The arm joins a hand winch's drive shaft to its grip. At the shaft it seats on a shoulder and takes an M12 end with two flats 8.5 mm apart; an M12 locknut, 18 mm across flats, clamps it. Call the shoulder the datum plane.

The grip's axis is 165 mm from the shaft's, and the grip starts 43 mm outside the datum. Its M10 pin (1.5 mm pitch) needs an internal thread at that end, and an M10 locknut goes on behind. The pin reaches 19 mm back from the arm's outer face. The winch stands on a post whose side is 8 mm inside the datum plane, and the crank sweeps down past it.

Worst load is 200 N at the middle of the grip, about 95 mm outside the datum. 60,000 a year, used outdoors.

The grip must stand well outside the post while the arm seats close to it, so a flat bar is stepped out by 37.5 mm between bends at 16 and 145 mm from the shaft. Its outer face then lies at 42.5 mm, leaving 0.5 mm to the grip, and the pin's end stays clear of the post.

The section is 26.5 × 5 mm. Near the shaft the offset grip twists it with about 18.6 N·m, some 95 MPa.

The flats see more. 33 N·m puts about 5.8 kN on each, roughly 280 MPa over the half that bears. So I choose C45, hardened and tempered. The hole is 12.2 mm with flats 8.7 mm apart, with 8.9 mm of steel beside each.

A progressive die pierces, offsets and parts the arm. The M10 hole is tapped afterwards and the arm zinc plated. Both nuts land on flat metal, clear of the bends.

CAD program (FreeCAD, mm):

```python
"""Crank arm."""

import math

import FreeCAD as App
import Part
from FreeCAD import Vector

THREAD_D = 12
CRANK_FLATS = 8.5
CRANK_R = 165
CRANK_W = 26.5
CRANK_T = 5
CRANK_OFFSET, CRANK_BENDS, CRANK_BEND_R, CRANK_END, CRANK_END_R = 37.5, (16, 145), 10, 15.5, 20
CRANK_HOLE = (THREAD_D + 0.2, CRANK_FLATS + 0.2)
PIN_D = 10


def two_flats(d, across, height):
    flats = Part.makeBox(d + 1, across, height, Vector(-(d + 1) / 2, -across / 2, 0))
    # turned so that the seam falls where the flats cut it away
    rod = Part.makeCylinder(d / 2, height).rotated(Vector(0, 0, 0), Vector(0, 0, 1), 90)
    return rod.common(flats)


height = CRANK_OFFSET + CRANK_T
slope = math.atan2(CRANK_OFFSET, CRANK_BENDS[1] - CRANK_BENDS[0])
shift = CRANK_T * math.tan(slope / 2)  # the upper corners sit back by this much

# the ends run 1 mm long, the outline trims them
x_min, x_max = -CRANK_END - 1, CRANK_R + CRANK_END + 1
back = [(x_min, 0), (CRANK_BENDS[0], 0), (CRANK_BENDS[1], CRANK_OFFSET), (x_max, CRANK_OFFSET)]
front = [(x_min, CRANK_T), (CRANK_BENDS[0] - shift, CRANK_T),
         (CRANK_BENDS[1] - shift, height), (x_max, height)]


def bend_edge(shape, point):
    target = Vector(point[0], 0, point[1])
    return min(shape.Edges, key=lambda e: e.CenterOfMass.distanceToPoint(target))


points = [Vector(x, -CRANK_W / 2, z) for x, z in back + front[::-1]]
profile = Part.Face(Part.makePolygon(points + points[:1]))
arm = profile.extrude(Vector(0, CRANK_W, 0))
arm = arm.makeFillet(CRANK_BEND_R + CRANK_T, [bend_edge(arm, back[1]), bend_edge(arm, front[2])])
arm = arm.makeFillet(CRANK_BEND_R, [bend_edge(arm, front[1]), bend_edge(arm, back[2])])

x0 = CRANK_END_R - CRANK_END
x1 = CRANK_R + CRANK_END - CRANK_END_R
a, b = Vector(x0, -CRANK_END_R, 0), Vector(x1, -CRANK_END_R, 0)
c, d = Vector(x1, CRANK_END_R, 0), Vector(x0, CRANK_END_R, 0)
slot = Part.Wire([
    Part.LineSegment(a, b).toShape(),
    Part.Arc(b, Vector(CRANK_R + CRANK_END, 0, 0), c).toShape(),
    Part.LineSegment(c, d).toShape(),
    Part.Arc(d, Vector(-CRANK_END, 0, 0), a).toShape(),
])
outline = Part.Face(slot).extrude(Vector(0, 0, height))
pin_hole = Part.makeCylinder(PIN_D / 2, height, Vector(CRANK_R, 0, 0))

result = arm.common(outline).cut(two_flats(*CRANK_HOLE, height)).cut(pin_hole)
Part.show(result)
```
